- Pump cylinder of a hand-worked hydraulic jack, standing on a steel base plate. Heights count from the plate's top.
- Plate: a round seat, 15 mm in diameter and 4 mm deep, on the pump's axis. A 4 mm oil port opens in its floor, 5 mm off the axis.
- Plunger: 15.94 mm in diameter, with a rubber seal 4 to 8 mm above its foot. The foot must stop at 25 mm and rises 25.8 mm from there.
- Pressure up to 27.4 MPa. At the top of the stroke the linkage also pushes the plunger sideways with 0.7 kN, 117 mm up.
- Room: a pivot lug comes within 15 mm of the axis, the links that swing on it come within 14 mm at a height of 80 mm, and the handle socket comes down to 81.7 mm.
- 1,200 a year, outdoors never, workshop dust always.

Pressure alone asks little: with a 16 mm bore in 25 mm bar, the hoop stress at 27.4 MPa is 65 MPa. The joint to the plate matters more, because it is also the seal. I choose S355, which welds well, and a 4 mm fillet all round.

Oil creeping under the foot lifts the barrel with 27.4 x (491 - 201) = 7.9 kN, or 36 MPa in the weld's throat. The side push adds about 55 MPa.

The barrel is turned, drilled and reamed. It stands 80 mm high, just under the socket. The bore is 55 mm deep, so its floor lies 25 mm up and stops the plunger there, and the reamed bore stays well away from the weld's heat. The reamer stops 0.5 mm short of the floor.

A 4 mm port runs down through a 14.8 mm spigot. The spigot is only 2.5 mm long, which leaves 1.5 mm beneath it for oil to cross to the offset port. A 1 mm lead-in at the mouth protects the seal.

The part in FreeCAD (millimetres):

```python
"""Fast barrel."""

import FreeCAD as App
import Part
from FreeCAD import Vector

PORT_D = 4
FAST = (82, 25, 16)
BARREL_H, BARREL_DEPTH, BARREL_SPIGOT_D, BARREL_SPIGOT_L, BARREL_CHAMFER = 80, 55, 15, 2.5, 0.5
REAM_STOCK, REAM_SHORT = 0.25, 0.5  # the reamer stops short of the drilled floor


def half_section(*points):
    """A turned piece's outline as (radius, height), ready to revolve."""
    corners = [Vector(r, 0, z) for r, z in points]
    return Part.Face(Part.makePolygon(corners + corners[:1]))


def barrel_outline(pump):
    r, spigot = pump[1] / 2, BARREL_SPIGOT_D / 2 - 0.1
    return [(spigot, -BARREL_SPIGOT_L), (spigot, 0), (r, 0), (r, BARREL_H - BARREL_CHAMFER), (r - BARREL_CHAMFER, BARREL_H)]


pump = FAST

bore = pump[2] / 2
port = PORT_D / 2
floor = BARREL_H - BARREL_DEPTH
barrel = half_section(
    (port, -BARREL_SPIGOT_L),
    *barrel_outline(pump),
    (bore + 0.6, BARREL_H),
    (bore, BARREL_H - 1),
    (bore, floor + REAM_SHORT),
    (bore - REAM_STOCK, floor + REAM_SHORT),
    (bore - REAM_STOCK, floor),
    (port, floor),
).revolve(Vector(0, 0, 0), Vector(0, 0, 1), 360)

result = barrel
Part.show(result)
```
